Keep dust and spatter out of a robot's connector box, between its cast rim and a flat steel plate.

- Datum: the centre of the opening.
- The plate is 276 × 138 mm with 5 mm corners.
- The box's room is 266 × 128 mm. In each corner a screw column takes 9 × 9 mm out of it, with a 5 mm radius.
- Four M5 screws pass at (±130, ±61).
- The plate closes to 1.4 mm from the rim, with little force: it is only 3 mm thick and held at its corners.
- The joint is opened now and then to change a battery, and the seal should come away whole.
- Nothing may hang into the room, where cables move.
- 800 a year.

With screws only at the corners, a hard rubber sheet would bow the thin plate between them. Soft foam closes the long sides at low force.

The sheet is 2 mm thick and squeezed to 1.4 mm, which is 30%. It is die-cut as one closed frame, so there are no corner joints to leak and it lifts off in one piece.

The outside follows the plate and the inside follows the box's room, which uses all of the rim that the plate covers: 5 mm wide along the sides. At the corners the frame widens over the screw columns. The Ø5.5 holes there keep at least 3.2 mm of foam toward the room, so the screws also hold the gasket in place.

CAD program (CadQuery, mm):

```python
"""Plate gasket."""

import cadquery as cq

BLEND = 3  # where cast walls meet
PLATE_GASKET = (2, 1.4)
CLEARANCE = {3: 3.4, 4: 4.5, 5: 5.5, 6: 6.6, 8: 9, 10: 11, 16: 18}
BOX_W = 278
BOX_H = 140
BOX_WALL = 5
BOX_BOSS = 9  # the plate's screws from the edges


def corners_of(width, height, x=0, y=0):
    return [(x + i * width / 2, y + k * height / 2) for i, k in ((1, 1), (-1, 1), (-1, -1), (1, -1))]


BOX_SCREWS = corners_of(BOX_W - 2 * BOX_BOSS, BOX_H - 2 * BOX_BOSS)


def box_room(thickness):
    w, h = BOX_W / 2 - BOX_WALL - 1, BOX_H / 2 - BOX_WALL - 1
    columns = (  # columns for the plate's screws
        cq.Workplane("XY")
        .pushPoints(corners_of(2 * w, 2 * h))
        .rect(18, 18)
        .extrude(thickness)
        .edges("|Z")
        .fillet(5)
    )
    return (
        cq.Workplane("XY")
        .rect(2 * w, 2 * h)
        .extrude(thickness)
        .cut(columns)
        .edges("|Z")
        .filter(lambda e: abs(e.Center().x) > w - 0.1 or abs(e.Center().y) > h - 0.1)
        .fillet(BLEND)
    )


def plate_blank(thickness):
    return (
        cq.Workplane("XY")
        .rect(BOX_W - 2, BOX_H - 2)
        .extrude(thickness)
        .edges("|Z")
        .fillet(5)
        .faces(">Z")
        .workplane(origin=(0, 0, 0))
        .pushPoints(BOX_SCREWS)
        .hole(CLEARANCE[5])
    )


sizes = PLATE_GASKET

result = plate_blank(sizes[0]).cut(box_room(sizes[0]))
```
